Please design the body of a brush roller for a household floor cleaner. It carries two rubber blades and two bristle strips, evenly spaced, along its full length of 125 mm.

All four have the same T-shaped back. From the roller's axis, the head of the T lies between radii 6.35 and 8.25 and is 4.1 wide; the neck is 1.9 wide and runs outward. The strips must be replaceable in the factory without glue. At each end a cap 24 mm across closes the roller; its square plug is 8.48 across and 8 long, and must hold by itself.

The roller turns at 1,200 rpm. A jam puts 0.12 N m through one plug. It works in dust and hair, dry. We need 60,000 a year.

Nothing along the 125 mm changes, so this is an extrusion cut to length. A moulding would need long cores for the bore and all four slots. ABS is stiff enough, and gives a little when the plugs go in.

The outside is 20 mm, which leaves a lip of 1.35 to 1.54 over each T head and keeps the core within the caps. The slots are 4.4 wide at the head and 2.2 at the neck, 0.3 more than the strips, which slide in from the end. The head lies between radii 6.2 and 8.4, which gives the same 0.3 of play in depth. Extrusion holds sizes like these only to about ±0.15, so with 0.1 of play a strip could jam; with 0.3, at least 0.15 is left. The caps then trap the strips.

The bore is a square of 8.8, with two crush ribs 0.3 high along each flat. A plain square of 8.4 would grip the 8.48 plugs by only 0.08, and the same ±0.15 could leave one 0.07 loose. Across the ribs, the plugs press in by 0.13 to 0.43. The ribs also carry the torque without a pin: they stand 2.8 from the middle of each flat, so a jam's 0.12 N m puts about 11 N on each of the four that take it. If they ever gave way, the square would still turn the plug.

The bore's flats face the slots, which leaves 1.8 mm of wall between bore and slot; turned by 45°, the corners would break into them. The ribs stand to either side of the slots, where the core is thick.

CAD program (build123d, mm):

```python
"""Roller core."""

from functools import cache
from build123d import *

CORE_D = 20
CORE_ENDS = (-64, 61)
CORE_SQUARE = 8.8
RIB_H, RIB_W, RIB_Y = 0.3, 0.5, 2.8  # crush ribs in the bore, for a plug of 8.48; the last is their distance from the middle of each flat
CORE_L = CORE_ENDS[1] - CORE_ENDS[0]
SLOT_NECK, SLOT_HEAD, SLOT_R = 2.2, 4.4, (6.2, 8.4)  # 0.3 of play round the strips


def outline(points, radius=0):
    """A polygon; a third number in a point, or else radius, rounds that corner."""
    with BuildSketch() as sketch:
        with BuildLine():
            Polyline(*[p[:2] for p in points], close=True)
        make_face()
        for p in points:
            if r := p[2] if len(p) > 2 else radius:
                fillet(sketch.vertices().sort_by_distance((p[0], p[1], 0))[0], r)
    return sketch.sketch


def symmetric(half):
    return half + [(x, -y) for x, y in reversed(half)]


def t_root(grow):
    """Half of the T by which a blade or bristle strip sits in the core."""
    return [(SLOT_R[0] - grow, SLOT_HEAD / 2 + grow), (SLOT_R[1] + grow, SLOT_HEAD / 2 + grow), (SLOT_R[1] + grow, SLOT_NECK / 2 + grow), (CORE_D / 2 + 0.4, SLOT_NECK / 2 + grow)]


def core_section():
    with BuildSketch() as section:
        Circle(CORE_D / 2)
        Rectangle(CORE_SQUARE, CORE_SQUARE, mode=Mode.SUBTRACT)
        with PolarLocations(0, 4):
            with Locations((CORE_SQUARE / 2, RIB_Y), (CORE_SQUARE / 2, -RIB_Y)):
                Rectangle(2 * RIB_H, RIB_W)  # half of it lies in the wall
        with PolarLocations(0, 4):
            add(outline(symmetric(t_root(0))), mode=Mode.SUBTRACT)
    return section.sketch


@cache
def make_roller_core():
    with BuildPart() as core:
        extrude(core_section(), CORE_L)
    return core.part


result = make_roller_core()
```
